- Job: the rear plate of a prosthetic upper arm. It ties two side walls into a channel and carries valves and electronics.
- Datum: the shoulder axis at the arm's centre plane; x toward the wearer, y to the rear, z up.
- Side walls: inner faces at x = ±46. Each has a groove 1.5 mm deep and 6.2 mm wide, centred on y = 27, from z = −31 to −277. M3 screws enter along the groove's middle at z = −48, −154 and −260.
- Valve bank: two M4 posts at x = −19, z = −29 and −115.
- Circuit board: three M3 posts at (−32.5, −123.1), (2.0, −138.7) and (3.8, −94.1).
- Power socket: M8 × 1 at (−39, −218). Lead clip: M3 screw at (−14, −134).
- Below, a forearm end of 32 mm radius turns about y = 0, z = −300.
- Load: about 0.25 kg of equipment, and keeping the channel square.
- Dry indoor use; low weight matters. Ten a year.

The plate has to locate two grooved walls and take threads in its own edges, so thickness comes first. I mill it from ABS sheet, faced to 6 mm, which leaves 0.1 mm of play on each side in a 6.2 mm groove. It is 95 mm wide and so enters each groove by 1.5 mm.

The upper valve post lies above the plate's main edge at z = −34. A tab 22 mm wide rises to z = −22 to carry it.

To save weight, an L-shaped pocket 3.5 mm deep is cut in the rear face, leaving 2.5 mm. It stays 12.5 mm or more from the long edges, because the M3 holes run in about 11 mm and would otherwise break out. It also steps round the valve and board posts, whose countersunk screws need the full 6 mm. A window opens behind the valve bank. The socket and clip threads are cut straight into solid plate. There is also a spare 4 mm hole, and a shallow seam across the front.

The model, in OpenSCAD:

```openscad
// Upper back.

$fn = 96;
eps = 0.01;

PITCH = 0.5;  // M3
CLEARANCE = [[3, 3.4], [4, 4.5]];

WALL = 6;
DADO = 1.5;
POCKET = 3.5;
POCKET_R = 5;
BACK_Y = 24;
BACK_MID = BACK_Y + WALL / 2;
UPPER_HALF = 46;
UPPER_BACK = [-274, -34];
UPPER_BACK_TAB = [-30, -8, -22];  // left, right, top; carries the valve bank
TAB_R = 3;
UPPER_SCREWS = [-48, -154, -260];
SPARE_HOLE = 4;
UPPER_SPARE_AT = [12, -184];
SEAM_W = 0.8;
SEAM_DEPTH = 0.4;
UPPER_BACK_SEAMS = [-184];
BANK_X = -19;
BANK_Z = -72;
BANK_HOLES = 86;
BANK_POSTS = [for (s = [1, -1]) BANK_Z + s * BANK_HOLES / 2];
BOARD_SPACER = 15;
BOARD_LEAN = 12;
BOARD_AT = [-19, BACK_Y - BOARD_SPACER, -148.5];
BOARD_HOLES = [[-18.5, 22], [18.5, 14], [11, 58]];
JACK_AT = [-39, -218];
JACK_D = 8;
BACK_CLIP_AT = [-14, -134];
BACK_CLIP_D = 3;

w = UPPER_HALF + DADO;

// Extrudes a sketch in x and z along y.
module through(y0, y1) {
    translate([0, y1, 0])
        rotate([90, 0, 0])
            linear_extrude(y1 - y0)
                children();
}

module rectangle(u, v, r) {
    offset(r = r)
        offset(delta = -r)
            translate([u[0], v[0]])
                square([u[1] - u[0], v[1] - v[0]]);
}

// Places a hole in the outer face, pointing into the plate.
module from_outside(at) {
    translate([at[0], BACK_Y + WALL, at[1]])
        rotate([90, 0, 0])
            children();
}

// A hole through the plate, from its mouth.
module hole(d) {
    translate([0, 0, -1])
        cylinder(d = d, h = WALL + 2);
}

// A blind tapped hole with a drill point.
module tapped(m, thread) {
    r = (m - PITCH) / 2;
    depth = thread + 3 * PITCH;
    rotate_extrude()
        polygon([
            [0, -1], [m / 2, -1], [m / 2, thread], [r, thread],
            [r, depth], [0, depth + r / tan(59)]
        ]);
}

// A through hole for an ISO 10642 screw.
module sunk(m, thickness) {
    r = lookup(m, CLEARANCE) / 2;
    head = round(22.4 * m + 1) / 20;
    rotate_extrude()
        polygon([
            [0, -1], [head, -1], [head, 0], [r, head - r],
            [r, thickness + 1], [0, thickness + 1]
        ]);
}

module shape() {
    offset(r = -TAB_R)
        offset(delta = TAB_R) {
            translate([-w, UPPER_BACK[0]])
                square([2 * w, UPPER_BACK[1] - UPPER_BACK[0]]);
            rectangle([UPPER_BACK_TAB[0], UPPER_BACK_TAB[1]],
                      [UPPER_BACK[1] - 10, UPPER_BACK_TAB[2]], TAB_R);
        }
}

// A lightening pocket, rounded at its inner and outer corners.
module pocket() {
    offset(r = -POCKET_R)
        offset(r = 2 * POCKET_R)
            offset(delta = -POCKET_R)
                polygon([
                    [-30, -267], [35, -267], [35, -42],
                    [8, -42], [8, -148], [-30, -148]
                ]);
}

// The threads in the plate's edges for the screws that come through the walls.
module edge_taps() {
    for (side = [-1, 1], z = UPPER_SCREWS)
        translate([side * w, BACK_MID, z])
            rotate([0, -side * 90, 0])
                tapped(3, 9);
}

module post_screws() {
    for (z = BANK_POSTS)
        from_outside([BANK_X, z])
            sunk(4, WALL);
}

module board_foot_screws() {
    translate(BOARD_AT)
        rotate([0, BOARD_LEAN, 0])
            rotate([90, 0, 0])
                for (p = BOARD_HOLES)
                    translate([p[0], p[1], -BOARD_SPACER - WALL])
                        sunk(3, WALL);
}

module upper_back() {
    difference() {
        through(BACK_Y, BACK_Y + WALL)
            shape();

        // behind the valve bank
        through(BACK_Y - eps, BACK_Y + WALL + eps)
            rectangle([-35, 0], [-88, -42], POCKET_R);

        through(BACK_Y + WALL - POCKET, BACK_Y + WALL + eps)
            pocket();

        for (z = UPPER_BACK_SEAMS)
            translate([-UPPER_HALF - WALL, BACK_Y - eps, z - SEAM_W / 2])
                cube([2 * (UPPER_HALF + WALL), SEAM_DEPTH + eps, SEAM_W]);

        edge_taps();
        post_screws();
        board_foot_screws();
        from_outside(JACK_AT) hole(JACK_D);
        from_outside(UPPER_SPARE_AT) hole(SPARE_HOLE);
        from_outside(BACK_CLIP_AT) hole(BACK_CLIP_D);
    }
}

upper_back();
```
